- Carries a hat-shaped wheel on a fixed pin and drives the next wheel of a servo.
- Datum: lower thrust face, z = 0; the upper thrust face is at z = 7.9.
- Pin: hardened, 3 mm m6, through the whole height.
- A fixed half collar of 5.2 mm inside diameter surrounds the pin up to z = 2.75.
- The hat's top lies from z = 2.85 to 4.35. Its hole follows 14 teeth of module 0.4, 5.95 mm across outside. The hat's own teeth hang lower, from z = -2.85 to -0.75, so tipping matters.
- Driven wheel: 62 teeth, module 0.4, shift -0.2, 15.2 mm away, z = 5.35 to 7.75.
- 0.62 N m at stall, up to 777 rpm, greased.
- Bores under 3 mm cannot be ground. 10,000 a year.

The wheel's teeth hang below the pinion's support, so a short bore would let the gear tip. I add a plain sleeve, 4.6 mm across and 2.8 long, which reaches down inside the collar with 0.3 mm of gap. The bore is then 7.3 mm long between its chamfers, and an average play of 0.03 mm tips it by 0.03 / 7.3, about a quarter of a degree.

Above the sleeve come 14 teeth with a shift of +0.2. For 1.5 mm they are cut to 6.0 mm, and the hat is pressed on there up to the shoulder. The sleeve is thinner than the tooth roots, so the hob passes over it.

The driving teeth carry 0.62 / 0.0028 = 221 N. That is about 830 MPa at the root with the factor for unshifted teeth, hence case-hardened 16MnCr5. The bore is ground to 3.02 mm, and to 3.04 where pressing closes it.

The model, in CadQuery:

```python
"""Second pinion. Its sleeve's lower end is at z = 0 here, and stands 0.05 mm above the brief's datum."""

import math
import cadquery as cq

SMALL_PINION = (0.4, 14, 0.2, 0.02)
PRESSURE_ANGLE = 20


def tip_d(gear):
    module, teeth, shift, _ = gear
    return module * (teeth + 2 + 2 * shift)


EDGE = 0.2
RUN = 0.02
BORE_RELIEF, BORE_RELIEF_L = 0.02, 1.5  # pressing the wheel on closes a pinion's bore, so it is ground wider from the wheel's end to so far past the shoulder
PIN_A_D = 3
GEAR_2_Z = 41.6
DRUM_H = 7.2
DRUM_WALL = 1.5  # thickness of the hat's top, which is pressed on here
SLEEVE_D, SLEEVE_L = 4.6, 2.8  # the second pinion reaches down into the hat, so that its ground bore is long and the gear tips by only a quarter of a degree
GEAR_TOP_Z = 52.2
PINION_2_Z = GEAR_2_Z + DRUM_H - DRUM_WALL - SLEEVE_L
PINION_2_H = GEAR_TOP_Z - PINION_2_Z
SMALL_STUB_D = 6


def polar(radius, angle):
    return radius * math.cos(angle), radius * math.sin(angle)


def toothed(gear, outside_d):
    """The outline of a spur gear with involute teeth out to outside_d; the first gap lies on +x."""
    module, teeth, shift, backlash = gear
    alpha, pitch_r, pitch = math.radians(PRESSURE_ANGLE), module * teeth / 2, 2 * math.pi / teeth
    base_r, root_r = pitch_r * math.cos(alpha), pitch_r + module * (shift - 1.25)
    on_pitch = (module * (math.pi / 2 - 2 * shift * math.tan(alpha)) + backlash) / (2 * pitch_r)
    low, high = max(base_r, root_r + 0.3 * module), outside_d / 2
    middle = (low + high) / 2

    def flank(r, gap, side):
        roll = math.acos(base_r / r)
        return polar(r, gap * pitch + side * (on_pitch + math.tan(roll) - roll - math.tan(alpha) + alpha))

    outline = cq.Workplane("XY").moveTo(*flank(high, 0, -1))
    for gap in range(teeth):
        outline = (
            outline
            .threePointArc(flank(middle, gap, -1), flank(low, gap, -1))
            .threePointArc(polar(root_r, gap * pitch), flank(low, gap, 1))
            .threePointArc(flank(middle, gap, 1), flank(high, gap, 1))
            .threePointArc(polar(high, (gap + 0.5) * pitch), flank(high, gap + 1, -1))
        )
    return outline.close()


gear = SMALL_PINION
height = PINION_2_H
stub_d = SMALL_STUB_D
stub_h = DRUM_WALL
bore_d = PIN_A_D + RUN
sleeve_l = SLEEVE_L

d, shoulder = tip_d(gear), sleeve_l + stub_h

# Half the section of the blank, from (diameter, z) corners
section = [
    (SLEEVE_D - 2 * EDGE, 0),
    (SLEEVE_D, EDGE),
    (SLEEVE_D, sleeve_l),
    (stub_d - 2 * EDGE, sleeve_l),
    (stub_d, sleeve_l + EDGE),
    (stub_d, shoulder),
    (d, shoulder),
    (d, height - EDGE),
    (d - 2 * EDGE, height),
    (bore_d + 2 * EDGE, height),
    (bore_d, height - EDGE),
    (bore_d, EDGE),
    (bore_d + 2 * EDGE, 0),
]
blank = (
    cq.Workplane("XZ")
    .polyline([(diameter / 2, z) for diameter, z in section])
    .close()
    .revolve(360, (0, 0), (0, 1))
)
relief = cq.Workplane("XY").circle((bore_d + BORE_RELIEF) / 2).extrude(shoulder + BORE_RELIEF_L)
teeth = toothed(gear, d + 0.04).extrude(height)

result = blank.cut(relief).intersect(teeth)
```
